- Holds a soft PTFE stop bar in a groove in the aluminium 6061 side wall of a wafer cassette, without clamping it.
- The bar's foot lies on the groove floor. It is 10 mm wide, 6.8 mm thick and 146 mm long, and its underside will be slotted to suit this part. At least 1.5 mm of PTFE must remain at each side.
- From 20 to 250 °C the bar must slide lengthwise, 2.2 mm at the outer screws.
- Three M3 screws come through the groove floor from behind, at the middle and 63.5 mm either side, tightened to 0.4 N m. Their tips must stand at least 1.5 mm beyond this part, and they reach 6.3 mm above the floor.
- Side load from the wafers: 6.5 N.
- Vacuum, detergent wash; 600 a year.

A T-section does both jobs: its neck stands hard on the groove floor and takes the screws' pull, while its head hooks over lips in the PTFE without squeezing them.

The neck is 4.8 mm wide, which leaves 0.9 mm beside each M3 thread, and 2.5 mm high, room for lips of useful thickness. The head is 6.8 mm wide, so it overhangs 1 mm each side and still leaves 1.5 mm of PTFE beside it with a little play.

The total height of 4.5 mm gives a thread 1.5 diameters long and lets the screw tips stand 1.8 mm proud. The rail is as long as the foot, 146 mm.

Aluminium 6061-T6 grows with the wall, so the screw holes stay in line when hot. The rail is milled from flat bar and anodised; under 90 m a year does not justify an extrusion die. The threads go right through and trap no air.

CAD program (CadQuery, mm):

```python
"""Stop rail. Neck on x = 0, head toward +x."""

import cadquery as cq

PITCH = 6.35
THREAD = 3
STOP_SCREW_STEP = 10 * PITCH
STOP_ZS = (-STOP_SCREW_STEP, 0, STOP_SCREW_STEP)
FOOT_L = 146
RAIL_T = 4.5
RAIL_NECK_T = 2.5
RAIL_W = 6.8
RAIL_NECK_W = 4.8


def rail_section():
    """The T of the stop rail, its neck on x = 0."""
    return (
        cq.Workplane("XY")
        .polyline(
            [
                (0, -RAIL_NECK_W / 2),
                (RAIL_NECK_T, -RAIL_NECK_W / 2),
                (RAIL_NECK_T, -RAIL_W / 2),
                (RAIL_T, -RAIL_W / 2),
                (RAIL_T, RAIL_W / 2),
                (RAIL_NECK_T, RAIL_W / 2),
                (RAIL_NECK_T, RAIL_NECK_W / 2),
                (0, RAIL_NECK_W / 2),
            ]
        )
        .close()
    )


rail = rail_section().extrude(FOOT_L / 2, both=True)
holes = (
    cq.Workplane("YZ")
    .pushPoints([(0, z) for z in STOP_ZS])
    .circle(THREAD / 2)
    .extrude(RAIL_T)
)

result = rail.cut(holes)
```
